Background: the cutting deck of a robotic mower hangs on two links, and this pin joins a link to the deck.

Requirements, measured from the link's middle plane:
- The link's two eyes lie between 15 and 23 mm on each side, with 8.2 mm holes.
- Between them are the deck's two walls, centred 13 mm out, with 8.15 mm holes.
- The joint swings up to 26° each way and must stay free.
- If the deck runs against an obstacle, one eye may take 280 N.
- It sits in wet clippings.
- It goes in from one side and must come out again for service.
- 40,000 a year.

The holes ask for an 8 mm pin, and strength agrees. 280 N at the eye, 6 mm from the deck's wall, bends it with 280 × 6 / 50 = 34 MPa, which is little for stainless steel. A thinner pin would press harder on the plastic holes. At 7.98 mm it turns freely in both.

One end has a head 13 mm across and 2 mm high, which cannot pull through the eye. The other has a groove, 7 mm at its root, for a standard DIN 6799 clip that comes off with a screwdriver. Head and clip stand 46.4 mm apart over a 46 mm link, so the joint has 0.4 mm of play and cannot bind.

Heading from 304 wire forms the head without cutting a 13 mm bar down to 8. The tip is chamfered to find its way through four holes.

The part in CadQuery (millimetres):

```python
"""Deck pin."""

import cadquery as cq

PIN_D = 8
PIN_HEAD = (13, 2)
CLIP = (7, 14, 0.9)  # groove, outside and thickness of a DIN 6799 clip
LINK_W = 46
DECK_SPAN = LINK_W + 0.3


def groove(d, root, at, width):
    return [(d, at), (root, at), (root, at + width), (d, at + width)]


RUNNING_D = PIN_D - 0.02


def pin_profile(span, d):
    """A headed pin, from its tip to its head, which bears on z = 0; the clip's groove lies at the end of its span."""
    head, high = PIN_HEAD
    return [(d - 1, -span - 3), (d, -span - 2.5), *groove(d, CLIP[0], -span - 1, 0.95), (d, 0), (head, 0), (head, high - 0.5), (head - 1, high)]


span = DECK_SPAN
d = RUNNING_D

profile = pin_profile(span, d)
pin = (
    cq.Workplane("XZ")
    .polyline([(0, profile[0][1]), *[(d / 2, z) for d, z in profile], (0, profile[-1][1])])
    .close()
    .revolve(360, (0, 0, 0), (0, 1, 0))
)

result = pin
```
